Each half of a folding music desk is kept square by a tie that breaks at a knee in its middle, and this part is one of the tie's two links. The tie runs between pivots 290 mm apart, at opposite corners of a 205 mm square, with the knee exactly midway. All pivots are 2.5 mm rivets. At the corners, the facing surfaces of the two links are 3.3 mm apart, to let rivet heads pass when the desk shuts; at the knee they must touch. The knee folds through 180°. With 20 N of music at the shelf's far end, the tie pulls with 28 N. One shape should fill all four positions in the stand, so the need is 120,000 a year. The desk is used indoors.

If both links step by half the 3.3 mm gap, one shape serves everywhere, simply turned over. So each link is 145 mm between eyes and is cranked by 1.65 mm near the knee end. The crank replaces a spacer at every knee.

At 120,000 a year it is cropped and pierced from S355 strip in a progressive die, tumbled and nickel-plated. The crank rises at only 15° and ends 9 mm before the eye, so the knee joint lies flat.

The section is 7.5 × 1.5 mm with round ends and 2.7 mm eyes. Beside an eye 7.2 mm² remain, and 28 N gives 4 MPa; the crank's offset of about 2 mm adds some 20 MPa of bending. Load therefore doesn't set the size; the strip only has to survive being pushed and folded by hand, and a hard sideways knock can still bend it.

CAD program (CadQuery, mm):

```python
"""Diagonal."""

from math import radians, sqrt, tan
import cadquery as cq


def tand(angle): return tan(radians(angle))


CRANK_R = 3
EYE = 2.7
SPAN = 205
STRIP_W, STRIP_T = 7.5, 1.5
DIAGONAL_L = SPAN / sqrt(2)
HEAD_ROOM = 3.3                             # two rivets pass each other as the desk shuts
CRANK_ANGLE, CRANK_END = 15, 9              # the links are cranked to meet their neighbours
DIAGONAL_CRANK = HEAD_ROOM / 2


def cranked(start, kink, end, rise, angle, t, width):
    """A strip along y that steps up by rise, beginning at kink, and reaches width to either side."""
    top, shift = kink + rise / tand(angle), t * tand(angle / 2)
    corners = [(start, 0, 0), (kink, 0, CRANK_R + t), (top, rise, CRANK_R), (end, rise, 0), (end, rise + t, 0),
               (top - shift, rise + t, CRANK_R + t), (kink - shift, t, CRANK_R), (start, t, 0)]
    strip = cq.Workplane("YZ").polyline([c[:2] for c in corners]).close().extrude(width, both=True)
    for y, z, r in corners:
        if r:
            strip = strip.edges("|X").edges(cq.selectors.NearestToPointSelector((0, y, z))).fillet(r)
    return strip


length = DIAGONAL_L
width = STRIP_W
t = STRIP_T
crank = DIAGONAL_CRANK

strip = cranked(-width, length - CRANK_END - crank / tand(CRANK_ANGLE), length + width, crank, CRANK_ANGLE, t, width)
outline = (
    cq.Workplane("XY", origin=(0, length / 2, 0))
    .slot2D(length + width, width, 90)
    .pushPoints([(0, -length / 2), (0, length / 2)])
    .circle(EYE / 2)
    .extrude(crank + t)
)

result = strip.intersect(outline)
```
